Each tilting motor of our drone is enclosed by two half cowls. Yours is the right half, on the pivot side. It keeps dust and grass off the motor and the tilt joint, and lets some air in.

Datum: the tilt axis, on the nacelle's centre plane, where the halves meet. The motor is 42 mm in diameter and turns; it stands from 24 to 52 above the axis. Above it spins a plate with a 46 mm skirt whose lower edge is at 47.

The bracket's outer face is 20.25 from the centre plane and ends in a 10 mm radius round the axis. It has two M2 threads, 14 above the axis, 5 ahead and behind. A pivot screw's head, 8 mm across and 1.5 high, stands on that face at the axis.

Between the bracket's cheeks lies the boom's fixed housing, 15.7 to each side of the centre plane. Ahead it is rounded to 16.5 from the axis, but for a stop, 11 and more below the axis, that reaches 23 ahead. From 24 behind it is wider, 18.5 and more to each side. As far as 38 behind, its top is at most 17 above the axis. The cowl swings past it with the motor, from upright to 15° aft and 90° forward, and must not touch it.

The only load is the air at up to 20 m/s. Crews take it off to reach the pivot. 600 a year.

With only air to resist, the cowl can be a thin skin: 1.3 mm of PA12, sintered from powder. At 600 a year that avoids a mould for a shape with a pad and a slanting hole.

It is half of a 48 mm cylinder. Inside, 45.4 mm leaves 1.7 mm round the turning motor, or 1.2 mm at the narrowed top, and the same curve clears the pivot screw's head by 0.6 mm. The top narrows by 1 mm to lead into the spinning plate's line and ends at 46 mm, 1 mm below the skirt.

Below the motor only the outer part of the skin remains, lying over the bracket's cheek. It begins 16.95 mm from the centre plane, so it swings past the sides of the housing's narrow part with 1.25 mm to spare. It never comes to the wide part, 24 mm behind the axis: its rear edge gets to 23 mm at 15° aft, and its lower edge is nowhere more than 19.7 mm from the axis. The full skin begins 25.5 mm above the axis. At 15° aft its rear edge is still 18.4 mm up, 1.4 mm above the housing, and at 90° forward it lies 2.5 mm ahead of the stop. Its lower edge stays at least 2 mm outside the cheek's 10 mm radius, so the pivot is covered.

A pad fills the space between the flat bracket and the round skin. Two M2 screws clamp it there, with their heads sunk but for 0.6 mm at most, where the skin curves away. Two 3.6 mm holes and one of 2.5 mm admit air.

The part in build123d (millimetres):

```python
"""Right cowl."""

from functools import cache
from build123d import *

CHEEK_IN = 16.75
CHEEK_OUT = 20.25
COWL_D, COWL_WALL, COWL_TOP, COWL_SLOT, COWL_SEAT = 48, 1.3, 46, 25.5, 21.6
COWL_SCREWS, COWL_VENTS, COWL_HOLE_Z = [(-5, 14), (5, 14)], [(-9, 30), (-9, 36)], 29


def box(x, y, z):
    """A block between two values of x, of y and of z."""
    x, y, z = sorted(x), sorted(y), sorted(z)
    return Solid.make_box(x[1] - x[0], y[1] - y[0], z[1] - z[0], Plane((x[0], y[0], z[0])))


def rod(a, b, d):
    way = Vector(b) - Vector(a)
    return Solid.make_cylinder(d / 2, way.length, Plane(a, z_dir=way))


def rod_x(x, y, z, d):
    return rod((x[0], y, z), (x[1], y, z), d)


def prism(axis, span, corners):
    """An outline on the other two axes, drawn out along this one."""
    k = "xyz".index(axis)
    outline = Wire.make_polygon([(*c[:k], span[0], *c[k:]) for c in corners])
    return Solid.extrude(Face(outline), [(span[1] - span[0]) * (i == k) for i in range(3)])


def join(*shapes):
    add(list(shapes))


def cut(*shapes):
    add(list(shapes), mode=Mode.SUBTRACT)


def keep(shape):
    add(shape, mode=Mode.INTERSECT)


def turned(profile):
    """A round piece about z from its corners: diameter, z."""
    with BuildPart() as piece:
        with BuildSketch(Plane.XZ):
            Polygon(*[(d / 2, z) for d, z in profile], align=None)
        revolve(axis=Axis.Z)
    return piece.part


@cache
def make_left_cowl():
    with BuildPart() as cowl:
        add(turned([(COWL_D, -18), (COWL_D, COWL_TOP - 6), (COWL_D - 1, COWL_TOP), (COWL_D - 1 - 2 * COWL_WALL, COWL_TOP),
                    (COWL_D - 2 * COWL_WALL, COWL_TOP - 6), (COWL_D - 2 * COWL_WALL, -18)]))
        join(box((CHEEK_OUT, 22), (-8, 8), (10.5, 17.5)), box((21, 23), (-5, 5), (10.5, 17.5)))
        keep(prism("x", (0, 30), [(-25, COWL_TOP), (-25, 2), (-15, -5), (3, -17), (9, -17.5), (13, -14), (17.5, 0), (25, 0), (25, COWL_TOP)]))
        cut(box((-1, CHEEK_IN + 0.2), (-30, 30), (-30, COWL_SLOT)))
        cut(*(rod_x((0, 30), y, z, 2.3) for y, z in COWL_SCREWS), *(rod_x((COWL_SEAT, 30), y, z, 4.2) for y, z in COWL_SCREWS),
            *(rod_x((0, 30), y, z, 3.6) for y, z in COWL_VENTS), rod((0, 0, COWL_HOLE_Z), (20, -20, COWL_HOLE_Z), 2.5))
    return cowl.part


left = make_left_cowl()

with BuildPart() as piece:
    add(left)
    mirror(about=Plane.YZ, mode=Mode.REPLACE)

result = piece.part
```
